Two arms under the chin of a toy robot hold its front legs, and this bar ties them together on the legs' common axis. The arms' inner faces stand 9.4 mm apart. Each has a bore on that axis, 4.82 mm at its mouth and 4.76 mm at 2.8 mm deep, then 4.67 mm; another part fills it from 4.8 mm inward. A block lies 3.5 mm from the axis, along the whole gap. The arms plug onto it along the axis, and one of them comes off before the bar goes in or out. Nothing turns here, but a child must be able to grip the bar with two fingers and pull it out with 10 to 20 N, again and again, without it falling out in use. 100,000 a year.

The bar has to spring into both arms, so I mould it in ABS as a plain collar with a split peg at each end. The collar is 9.4 mm long and fills the gap, so the arms can't lean inward. At 6 mm across it passes the block by 0.5 mm and can't slip into the bores.

Each peg is 4.76 mm across and 4.4 mm long, which leaves 0.4 mm to whatever fills the bore beyond. It slides through the wide part of the bore, and only its last 1.6 mm enters the 4.67 mm part. There a 1.3 mm slit lets the two halves close by 0.09 mm in all. Toward the tip the halves are narrowed to 3.6 mm, which softens their spring. A 0.3 mm lead-in starts the peg.

Two flats on the collar, 4 mm apart, give fingers a hold on a part this small.

The part in CadQuery (millimetres):

```python
"""Axle bar."""

import math
import cadquery as cq

DRAFT = 1
LEAD_IN = 0.3
PILOT_PLAY = 0.04
SOCKET_D = 4.8
COLLAR_D = 6
SLOT_W = 1.3
PEG_L = 4.4
PEG_FLATS = 3.6
LAND = 2.8
ARM_IN = 4.7
FLATS_AF = 4


def peg(d, length):
    """A straight peg along Z with a lead-in at its tip."""
    return cq.Workplane("XY").circle(d / 2).extrude(length).faces(">Z").chamfer(LEAD_IN)


def split_peg():
    """A friction peg along Z. Its root slides in the arm's bore, whose narrower part springs the peg's two halves shut."""
    spread = PEG_L * math.tan(math.radians(DRAFT))
    slit = (
        cq.Workplane("XZ")
        .polyline([(-SLOT_W / 2, 0), (SLOT_W / 2, 0), (SLOT_W / 2 + spread, PEG_L), (-SLOT_W / 2 - spread, PEG_L)])
        .close()
        .extrude(SOCKET_D, both=True)
        .edges("|Y")
        .edges("<Z")
        .fillet(0.5)
    )
    flats = (
        cq.Workplane("XY", origin=(0, 0, PEG_L - LAND))
        .pushPoints([(0, SOCKET_D / 2), (0, -SOCKET_D / 2)])
        .rect(SOCKET_D, SOCKET_D - PEG_FLATS)
        .extrude(LAND)
    )
    return peg(SOCKET_D - PILOT_PLAY, PEG_L).cut(slit).cut(flats)


def flatted_collar(length):
    """The bar's collar, with a flat for the fingers on each side."""
    outer = (length - 1.6) / 2
    inner = outer - (COLLAR_D - FLATS_AF) / 2 / math.tan(math.radians(60))
    flat = (
        cq.Workplane("YZ")
        .polyline([(COLLAR_D / 2, -outer), (COLLAR_D / 2, outer), (FLATS_AF / 2, inner), (FLATS_AF / 2, -inner)])
        .close()
        .extrude(COLLAR_D / 2, both=True)
    )
    collar = cq.Workplane("XY").circle(COLLAR_D / 2).extrude(length / 2, both=True)
    return collar.cut(flat).cut(flat.mirror("XZ"))


arm_peg = split_peg().translate((0, 0, ARM_IN))

result = flatted_collar(2 * ARM_IN).union(arm_peg).union(arm_peg.mirror("XY"))
```
